Each eye of a toy animal needs a dark rim and pupil with a glowing ring between them; 200,000 of this carrier are used a year. Heights are from the centre of the rim's plane, positive outward. The head's oval hole has half axes of 11.75 and 8.95 mm at zero and widens inward at 33°; the carrier enters from inside. It holds a 1.2 mm thick translucent ring, 21.4 × 15.8 mm outside, with a 16.1 × 11.3 mm hole set 1 mm above centre, and on that a clear dome of the same outline whose inside peaks at 1.85 mm. Ring and dome each have a small moulding mark at the bottom edge. An LED sits 11 to 12 mm behind. A child's thumb may press the eye with 50 N.

Black ABS gives rim and pupil in one moulding, with no painting. The outside is a 33° cone, 0.05 mm smaller than the hole, so pulling only seats it harder. A thumb pushes the other way, against cement. A band 2 mm wide and 65 mm round carries 50 N at about 0.4 MPa.

Inside, a pocket leaves 0.1 mm round ring and dome, and a ledge about 0.7 mm wide supports them. A raised oval, 16 × 11.2 mm, locates the ring's hole and forms the pupil. It peaks at 1.5 mm, clear of the dome, and is hollow behind with walls of about 1.2 mm.

The floor is open beside and below the pupil, so the LED lights the ring from behind. Above it the floor stays and carries the pupil. A notch 2.2 mm wide clears the moulding marks.

The part in FreeCAD (millimetres):

```python
"""Eye cup. The eye's rim, and the baffle that locates the light ring. Beside and below the baffle its floor is open, so that the LED lights the ring from behind."""

import math
import FreeCAD as App
import Part
from FreeCAD import Vector


def tan(degrees):
    return math.tan(math.radians(degrees))


RIB = 1.2
FIT = 0.1  # between mouldings that sit in each other
EYE_A, EYE_B = 11.7, 8.9  # half axes of the rim
EYE_CONE = 33  # the cup goes in from inside and cannot be pulled out
CUP_BACK, CUP_FLOOR, CUP_RIM = -2.7, -1.5, 0.3
RING_TOP = -0.3
GATE_ROOM, GATE_ROOM_W = 0.45, 2.2  # for the gate marks of ring and lens
LENS_A = 10.7
LENS_B = 7.9
BAFFLE_A, BAFFLE_B, BAFFLE_UP, BAFFLE_TOP = 8, 5.6, 1, 1.5
CUP_LEDGE, CUP_WINDOW_TOP = 0.6, 4  # the floor is open behind the light ring


def oval(a, b, z, y=0):
    return Part.Wire(Part.Ellipse(Vector(0, y, z), a, b).toShape())


def oval_block(a, b, bottom, top, y=0):
    return Part.Face(oval(a, b, bottom, y)).extrude(Vector(0, 0, top - bottom))


def eye_cone(bottom, top):
    sections = [oval(EYE_A - h * tan(EYE_CONE), EYE_B - h * tan(EYE_CONE), h) for h in (bottom, top)]
    return Part.makeLoft(sections, True, True)


def button(a, b, bottom, shoulder, top):
    """An oval with a domed top."""
    rise = top - shoulder
    radius = (b**2 + rise**2) / (2 * rise)
    half_angle = math.atan2(rise, b)
    middle = Vector(radius * math.sin(half_angle), 0, top - radius * (1 - math.cos(half_angle)))
    outline = Part.makePolygon([Vector(0, 0, top), Vector(0, 0, bottom), Vector(b, 0, bottom), Vector(b, 0, shoulder)])
    dome = Part.Arc(Vector(b, 0, shoulder), middle, Vector(0, 0, top)).toShape()
    profile = Part.Face(Part.Wire(outline.Edges + [dome]))
    round_one = profile.revolve(Vector(0, 0, 0), Vector(0, 0, 1), 360)
    stretch = App.Matrix()
    stretch.scale(a / b, 1, 1)
    return round_one.transformGeometry(stretch)


def baffle_hollow():
    hollow = button(BAFFLE_A - RIB, BAFFLE_B - RIB, CUP_BACK - 1, RING_TOP - RIB / 2, BAFFLE_TOP - RIB)
    return hollow.translated(Vector(0, BAFFLE_UP, 0))


cup = eye_cone(CUP_BACK, CUP_RIM)
cup = cup.cut(oval_block(LENS_A + FIT, LENS_B + FIT, CUP_FLOOR, CUP_RIM))
cup = cup.cut(Part.makeBox(GATE_ROOM_W, LENS_B + GATE_ROOM, CUP_RIM - CUP_FLOOR,
                           Vector(-GATE_ROOM_W / 2, -LENS_B - GATE_ROOM, CUP_FLOOR)))
cup = cup.removeSplitter()

window = oval_block(LENS_A - CUP_LEDGE, LENS_B - CUP_LEDGE, CUP_BACK, CUP_FLOOR)
window = window.cut(oval_block(BAFFLE_A + FIT, BAFFLE_B + FIT, CUP_BACK, CUP_FLOOR, BAFFLE_UP))
window = window.cut(Part.makeBox(2 * EYE_A, EYE_B, CUP_FLOOR - CUP_BACK, Vector(-EYE_A, CUP_WINDOW_TOP, CUP_BACK)))
cup = cup.cut(window)

baffle = button(BAFFLE_A, BAFFLE_B, CUP_FLOOR - RIB / 2, RING_TOP, BAFFLE_TOP)
cup = cup.fuse(baffle.translated(Vector(0, BAFFLE_UP, 0))).removeSplitter()
cup = cup.cut(baffle_hollow()).removeSplitter()

result = cup
Part.show(result)
```
